- Needed: 2,000 a year of a short rigid tube that holds a vacuum bellows clear of the clamps behind its end flange.
- Datum: the floor of the flange's socket, z = 0.
- Flange: socket 62.6 mm across, open from z = 0 to 1.5 mm, with a 0.5 mm corner radius at its floor. The flange bore is 60.2 mm.
- Collar at the other end: bore 62.6 mm, filling z = 16.8 to 18.8 mm. The tube must locate it at 16.8 mm and end flush with it at 18.8 mm.
- Both neighbours are stainless 304, and both joints must be gas-tight from the bore side.
- Clear bore: at least 60 mm. Clamps reach in to an 80 mm circle.
- Axial force: up to 500 N.
- High vacuum inside, air outside, 150 °C bake.

Standard vacuum tube of 63.5 × 1.65 mm gives a 60.2 mm bore with no boring. It is stainless 304, to fuse with like neighbours without filler.

Both ends are turned to 62.5 mm over 2 mm, which leaves 0.05 mm a side in the 62.6 mm bores. The two shoulders do different work. At the collar end the shoulder sits at 16.8 mm and is the stop, so the end faces come flush for welding. At the flange end the tube's end face is the stop, and the shoulder at 2 mm stays 0.5 mm clear of the socket's mouth.

A 0.5 mm chamfer on the flange end clears the socket's corner radius. The collar end stays square, because a chamfer would take away metal that the weld needs.

The thinnest wall is 0.65 mm, at the chamfered end face, an area of 124 mm². Under 500 N it sees 4 MPa. Both ends are turned in one chucking before parting off, so they run true to each other.

The model, in OpenSCAD:

```openscad
// Neck. Flange end on z = 0, collar end toward +z.

$fn = 180;

LENGTH = 150;  // face to face, at rest
BORE = 60.2;  // as in 2.5 inch vacuum tube
CHAMFER = 0.5;
FLANGE_T = 12;
CLAW_SEAT_DEPTH = 2;
SOCKET_D = 62.6;  // centres the neck
SOCKET_DEPTH = 1.5;
NECK_D = 63.5;
SPIGOT_D = SOCKET_D - 0.1;  // at both ends, for flange and collar
SPIGOT_L = 2;
SEAT_D = 76;  // centres and rounds the bellows' lip
RELIEF_DEPTH = 2;
FORMED_L = 94;
CREST_D = 84;
ROOT_D = 61;
FOLDS = 16;
PITCH = FORMED_L / FOLDS;
FOLD_R = PITCH / 4;  // crests and roots; the shop's die plates leave them flatter
FLANK_ANGLE = 3;
PLY = 0.2;  // about 135 MPa in the folds under full vacuum
LIP_D = SEAT_D - 0.2;  // turned to size; the seat shrinks a little when the neck is welded in
CLAW_SEAT_Z = FLANGE_T - CLAW_SEAT_DEPTH;
SOCKET_Z = CLAW_SEAT_Z - SOCKET_DEPTH;
FLANK_SLOPE = tan(FLANK_ANGLE);
MEAN_D = (CREST_D + ROOT_D) / 2;
LIP_Z = round(10 * (FOLD_R - PLY / 2 - FLANK_SLOPE * (LIP_D - MEAN_D) / 2)) / 10;
SEAT_Z = SPIGOT_L + RELIEF_DEPTH;
BELLOWS_Z = (LENGTH - FORMED_L) / 2;
COLLAR_Z = BELLOWS_Z + LIP_Z - SEAT_Z;
NECK_L = COLLAR_Z + SPIGOT_L - SOCKET_Z;

module neck() {
    rotate_extrude()
        polygon([
            [BORE / 2, 0],
            [SPIGOT_D / 2 - CHAMFER, 0],  // clears the socket's corner
            [SPIGOT_D / 2, CHAMFER],
            // The tube's full wall between the spigots
            [SPIGOT_D / 2, SPIGOT_L],
            [NECK_D / 2, SPIGOT_L],
            [NECK_D / 2, NECK_L - SPIGOT_L],
            [SPIGOT_D / 2, NECK_L - SPIGOT_L],
            [SPIGOT_D / 2, NECK_L],
            [BORE / 2, NECK_L]
        ]);
}

neck();
```
